One motor turns twelve stirrers through a plate that moves round a circle of 2.5 mm radius without rotating, at up to 2,000 rpm. Design that plate. The datum is the middle of the stirrers, at the top face of the link that carries the plate.

- Twelve dowel pins, 2.5 x 12 mm, at x ±9, ±27, ±45 and y ±20. They enter 2.65 mm holes that run from 4.1 to 8.1 mm below the datum.
- Link: flat from y 59 back, with M4 studs at x ±29, y 80, and thumb nuts.
- Vessel ports, 9 mm across, rise through the plate's level at the same x and y ±9. They must stay open from above.
- Fixed nuts, 14 mm across, stand at x ±72, y 0. Screw heads end 0.7 mm below the datum.
- Mass without pins: 120 g at most.
- Removed by hand for each run; 200 a year.

Everything fixed has to clear a plate that shifts 2.5 mm in any direction. The ports reach x 49.5 and y 13.5, so they sweep 52 and 16 mm relative to the plate. A window of 105 x 33 mm leaves 0.5 all round. Bites of 11 mm radius in the ends clear the fixed nuts by 1.5 mm.

The pins choose the thickness. With 4.76 mm plate they hang 7.2 mm below it, so they enter their holes by 3.2 mm and miss the bottoms by 0.8.

A tongue 72 mm wide reaches back to y 88 and rests on 29 mm of the link. Its inner corners have a 14 mm radius. A slot in the tongue saves 10 g.

I use 6061-T6, laser-cut, at about 100 g. The laser does the outline, but the pin holes are drilled on a mill in one clamping, because all twelve pins must meet their holes together, and then reamed to 2.48 mm for a press fit.

The model, in CadQuery:

```python
"""Drive plate. The datum, at the link's top face, is at z = 74 here."""

import cadquery as cq

T5 = 4.76
PRESS = 0.02


def grid(us, vs):
    return [(u, v) for v in vs for u in us]


def about(middle, half):
    return middle - half, middle + half


def row(middle, pitch, count):
    return [middle + pitch * (k - (count - 1) / 2) for k in range(count)]


VESSEL_X = row(0, 18, 6)
VESSEL_ROW = 20
STIRRERS = grid(VESSEL_X, about(0, VESSEL_ROW))
CLAMP_STUDS = grid(about(0, 72), [0])
PIN = 2.5
DRIVE_TOP = 74
DRIVE_HALF, TONGUE_HALF, TONGUE_END, TONGUE_STUDS = (64, 31), 36, 88, grid(about(0, 29), [80])

w, h = DRIVE_HALF
half = [(w, -h), (w, h), (TONGUE_HALF, h), (TONGUE_HALF, TONGUE_END)]
datum = cq.Workplane("XY", origin=(0, 0, DRIVE_TOP))

window = datum.rect(105, 33).extrude(T5).edges("|Z").fillet(5)

part = (
    datum.polyline(half + [(-x, y) for x, y in half[::-1]])
    .close()
    .extrude(T5)
    .edges("|Z and (<X or >X or >Y)")
    .fillet(6)
    .edges(
        cq.selectors.BoxSelector(
            (-TONGUE_HALF - 1, h - 1, DRIVE_TOP - 1),
            (TONGUE_HALF + 1, h + 1, DRIVE_TOP + T5 + 1),
        )
    )
    .fillet(14)
    .cut(window)
    .cut(datum.pushPoints(CLAMP_STUDS).circle(22 / 2).extrude(T5))
    .cut(datum.center(0, 49).slot2D(46, 18).extrude(T5))
    .cut(datum.pushPoints(STIRRERS).circle((PIN - PRESS) / 2).extrude(T5))
    .cut(datum.pushPoints(TONGUE_STUDS).circle(4.1 / 2).extrude(T5))
)

result = part
```
